Design the floor of a plug-in fan module, which also carries its connector. Datum: fan axis at the inlet grille's outer face; y rearward, z up.

- Connector: panel 1.6 thick at its two pins, front face y -32.3, centre z -31.2. Cutout 25.4 x 13.2, widened to 30.2 over the upper 8.7; two 7.1 holes 41.8 apart. Each pin snaps in with two barbs, above and below, 11 across; the connector floats 1.27 each way. Mating pushes it back with 60 N; unplugging pulls as hard.
- Grille: 0.8 thick, with slots at x ±(35.1 to 36.1), z -30.9 to -26.9. Rubber heads, 9.2 across and 2 high, stand on it at (±35.75, -35.75).
- Side walls: inner faces x ±41.2, stepping in to ±40.7 at the nose (from y 8.8 forward to y 6), M3 screws at y 23.5 and 53.5, z -34.7.
- Rear panel: front face y 80, M3 screw at (27.5, -38).
- Latch: lies on the floor, 3.5 mm rivets at y 41 and 50.5; barbs 21 wide overall drop through from y 67.5 rearward.
- Bay floor z -42.8; fan underside z -40, 1 mm to stay free.

Quantity: 60,000 a year.

Only 2.8 mm lies between bay and fan, so the floor is 0.8 mm galvanised steel, which leaves 2 mm under the fan, and at least 1.5 mm at its front edge, where the floor's nose is raised by 0.5 mm. It runs on past the grille as a tray, and the tray's end folds up as the connector's panel. One blank from a progressive die does both jobs.

The connector's 60 N acts 10.7 mm above the tray's floor and would tip a plain tongue. Wings folded back from the end wall bear on the grille 17 mm up and take 38 N together. Their hooks pass through the slots and hold against unplugging. The wings are cut back by 8 mm lower down, clear of the rubber heads.

Lands embossed 0.8 mm proud round the pin holes make up the 1.6 mm panel. Five tabs with tapped collars take the screws. A notch 24.4 mm wide lets the barbs through, and the rivet holes are countersunk below so that the floor slides flat.

The part in FreeCAD (millimetres):

```python
"""Base. Floor with the connector tray at its front."""

from math import copysign, radians, tan
import FreeCAD as App
import Part
from FreeCAD import Vector

SHEET, BEND = 0.8, 0.8
ROUND = SHEET + BEND
SIDE = 42
FLOOR = 42.8
DEPTH = 80
JOG, JOG_AT, JOG_ANGLE = 0.5, 6, 10  # the nose steps in to find the bay
DECK_FRONT, DECK_REAR = 40.4, 40.9  # half widths of the floor, before and behind the first tab
TAB, TAB_R, SLOT, SLOT_DEEP = 9.6, 2, 1.2, 2.6  # tabs and their reliefs
FLOOR_TAB = 12.5
REAR_TAB = 8.5
REAR_SCREW = 4.8
SCREW_Y = (23.5, 53.5)
SCREW_LOW = 34.7
REAR_TAB_X = 27.5
THREAD, COLLAR = 3, 1  # M3 collars, drawn and tapped in the tabs
TRAY_HALF, TRAY_LONG, TRAY_TOP = 36, 31.5, 22.6
TRAY_FLOOR = FLOOR - JOG
SHOULDER, LIP_START, LIP_HIGH = 3.7, 6.2, 3
WING_CUT, WING_CUT_TOP, WING_GAP = 8, 29.5, 0.4
HOOK_NECK, HOOK, HOOK_PLAY = 2.5, 1.3, 0.1  # the wings bear on the grille and hook through it
HOOK_Z, HOOK_END = HOOK_NECK - WING_CUT_TOP, SHEET + HOOK_PLAY + HOOK
TRAY_RELIEF = 0.6
TRAY_EDGE, WING_FOOT = TRAY_HALF - ROUND - TRAY_RELIEF, -TRAY_FLOOR + LIP_HIGH + WING_GAP
PLUG_Z, PIN_SPAN, PIN_HOLE, PANEL = -31.2, 41.8, 7.1, 1.6
CUTOUT, CUTOUT_STEP = (25.4, 13.2), (2.4, 8.7)
PIN_LAND, PIN_LAND_R = (PIN_HOLE + 2 * SHEET, 13.4), 3  # oblong, to lie under both barbs of a connector pin over the whole float
RIVET_Y = (41, 50.5)
RIVET_HOLE = 3.6
RIVET_SINK = 4.5
LATCH_NOTCH, LATCH_NOTCH_Y = 24.4, 66.8


def wall(half):
    """The outer face of a wall, from the nose to the rear: (distance from the axis, y)."""
    return [(half - JOG, JOG_AT), (half, JOG_AT + JOG / tan(radians(JOG_ANGLE))), (half, DEPTH)]


def flat(points):
    """Flat face within a closed outline."""
    return Part.Face(Part.makePolygon(points + points[:1]))


def bent(place, outside):
    """Section of a bent sheet: its outer face follows the points, and the metal lies on their left."""
    points = [Vector(x, y, 0) for x, y in outside]
    lefts = [Vector(a.y - b.y, b.x - a.x, 0).normalize() for a, b in zip(points, points[1:])]

    def face(depth):
        """The ends of the face at a depth in the sheet, and between them three points of each bend."""
        stations = [[points[0] + lefts[0] * depth]]
        for corner, a, b in zip(points[1:], lefts, lefts[1:]):
            turn = copysign(ROUND, a.cross(b).z)
            centre = corner + (a + b) * (turn / (1 + a.dot(b)))
            stations.append([centre - n * (turn - depth) for n in (a, (a + b).normalize(), b)])
        return stations + [[points[-1] + lefts[-1] * depth]]

    outline = face(0) + [station[::-1] for station in reversed(face(SHEET))]
    outline = [[place(p.x, p.y) for p in station] for station in outline]
    edges = []
    last = outline[0][0]
    for start, *bend in outline[1:] + outline[:1]:
        edges.append(Part.LineSegment(last, start).toShape())
        last = start
        if bend:
            edges.append(Part.Arc(start, *bend).toShape())
            last = bend[-1]
    return Part.Face(Part.Wire(edges))


def collar(piece, height):
    """Draws and taps a collar at a height in the sheet whose outer face is y = 0."""
    centre, inward = Vector(0, 0, height), Vector(0, -1, 0)
    piece = piece.fuse(Part.makeCylinder((THREAD + SHEET) / 2, SHEET + COLLAR, centre, inward))
    return piece.cut(Part.makeCylinder(THREAD / 2, SHEET + COLLAR, centre, inward)).removeSplitter()


def tab(length, screw_at):
    """A tab along x, folded toward +z at the edge y = 0 of a wall that lies at -y; and the room cut for it."""
    piece = bent(
        lambda y, z: Vector(-TAB / 2, y, z), [(-SLOT_DEEP - SHEET, 0), (0, 0), (0, length)]
    ).extrude(Vector(TAB, 0, 0))
    corners = [e for e in piece.Edges if e.CenterOfMass.z > length - 0.01 and e.Length < TAB / 2]
    piece = collar(piece.makeFillet(TAB_R, corners), screw_at)
    width = TAB + 2 * SLOT
    room = Part.makeBox(width, 2 * SLOT_DEEP, 3 * SHEET, Vector(-width / 2, -SLOT_DEEP, -1.5 * SHEET))
    room = room.makeFillet(SLOT / 2, [e for e in room.Edges if e.BoundBox.ZLength > SHEET])
    return piece, room


def add_tab(body, tab_and_room, origin, turn):
    """Cuts the reliefs and folds a tab at a point of a wall's outer edge."""
    piece, room = (part.rotated(Vector(), Vector(0, 0, 1), turn).translated(origin) for part in tab_and_room)
    return body.cut(room).fuse(piece).removeSplitter()


def deck_outline(front):
    """Right half of the floor, seen from above, from y = front to the rear."""
    return [(DECK_FRONT, front), (DECK_FRONT, SCREW_Y[0]), (DECK_REAR, SCREW_Y[0]), (DECK_REAR, DEPTH)]


def cutout():
    """Outline of the receptacle's opening about its middle; the wide part is up."""
    (w, h), (step, high) = CUTOUT, CUTOUT_STEP
    right = [(w / 2, -h / 2), (w / 2, h / 2 - high), (w / 2 + step, h / 2 - high), (w / 2 + step, h / 2)]
    return right + [(-x, z) for x, z in reversed(right)]


def wing_end():
    """The rear end of a tray wing, from its foot over the rubber head and round the hook to its top, as (y, z)."""
    throat = HOOK_END - HOOK
    return [(-WING_CUT, WING_FOOT), (-WING_CUT, -WING_CUT_TOP), (HOOK_END, -WING_CUT_TOP), (HOOK_END, HOOK_Z + HOOK), (throat, HOOK_Z + HOOK),
            (throat, HOOK_Z), (0, HOOK_Z), (0, -TRAY_TOP)]


wing = bent(
    lambda x, y: Vector(x, y, WING_FOOT),
    [(TRAY_EDGE, -TRAY_LONG), (TRAY_HALF, -TRAY_LONG), (TRAY_HALF, HOOK_END)],
).extrude(Vector(0, 0, -TRAY_TOP - WING_FOOT))
wing_side = [(-TRAY_LONG, WING_FOOT), *wing_end(), (-TRAY_LONG, -TRAY_TOP)]
wing = wing.common(flat([Vector(0, y, z) for y, z in wing_side]).extrude(Vector(TRAY_HALF, 0, 0)))

base = bent(
    lambda y, z: Vector(0, y, z),
    [(-TRAY_LONG, -TRAY_TOP), (-TRAY_LONG, -TRAY_FLOOR), *((y, -z) for z, y in wall(FLOOR))],
).extrude(Vector(SIDE, 0, 0))
base_outline = [(0, -TRAY_LONG), (TRAY_EDGE, -TRAY_LONG), (TRAY_EDGE, -SHOULDER), *deck_outline(-SHOULDER), (LATCH_NOTCH / 2, DEPTH),
                (LATCH_NOTCH / 2, LATCH_NOTCH_Y), (0, LATCH_NOTCH_Y)]
base = base.common(flat([Vector(x, y, 0) for x, y in base_outline]).extrude(Vector(0, 0, -FLOOR)))
lip = bent(
    lambda x, z: Vector(x, -LIP_START, z),
    [(TRAY_EDGE, -TRAY_FLOOR), (TRAY_HALF, -TRAY_FLOOR), (TRAY_HALF, -TRAY_FLOOR + LIP_HIGH)],
).extrude(Vector(0, -(TRAY_LONG - ROUND - TRAY_RELIEF - LIP_START), 0))
base = base.fuse(lip).fuse(wing).removeSplitter()
for y in SCREW_Y:
    base = add_tab(base, tab(FLOOR_TAB, FLOOR - SCREW_LOW), Vector(SIDE - SHEET, y, -FLOOR), -90)

rise = PANEL - SHEET
land_wide, land_high = PIN_LAND[0] + 2 * rise, PIN_LAND[1] + 2 * rise
land = Part.makeBox(
    land_wide, PANEL, land_high,
    Vector(PIN_SPAN / 2 - land_wide / 2, -TRAY_LONG - rise, PLUG_Z - land_high / 2),
)
land = land.makeFillet(PIN_LAND_R + rise, [e for e in land.Edges if e.BoundBox.YLength > rise])
land = land.makeChamfer(rise, [e for e in land.Edges if e.BoundBox.YMax < -TRAY_LONG - rise / 2])
hollow = land.translated(Vector(0, SHEET, 0))
base = base.fuse(land).removeSplitter().cut(hollow)
base = base.fuse(base.mirror(Vector(), Vector(1, 0, 0))).removeSplitter()

front = PANEL - TRAY_LONG
openings = [flat([Vector(x, front, PLUG_Z + z) for x, z in cutout()]).extrude(Vector(0, -2 * PANEL, 0))]
for x in (-PIN_SPAN / 2, PIN_SPAN / 2):
    openings.append(Part.makeCylinder(PIN_HOLE / 2, 2 * PANEL, Vector(x, front, PLUG_Z), Vector(0, -1, 0)))
for opening in openings:
    base = base.cut(opening)
base = add_tab(base, tab(REAR_TAB, REAR_SCREW), Vector(REAR_TAB_X, DEPTH, -FLOOR), 0)
for y in RIVET_Y:
    base = base.cut(Part.makeCylinder(RIVET_HOLE / 2, 2 * SHEET, Vector(0, y, -FLOOR)))
    base = base.cut(Part.makeCone(RIVET_SINK / 2, 0, RIVET_SINK / 2, Vector(0, y, -FLOOR)))

result = base
Part.show(result)
```
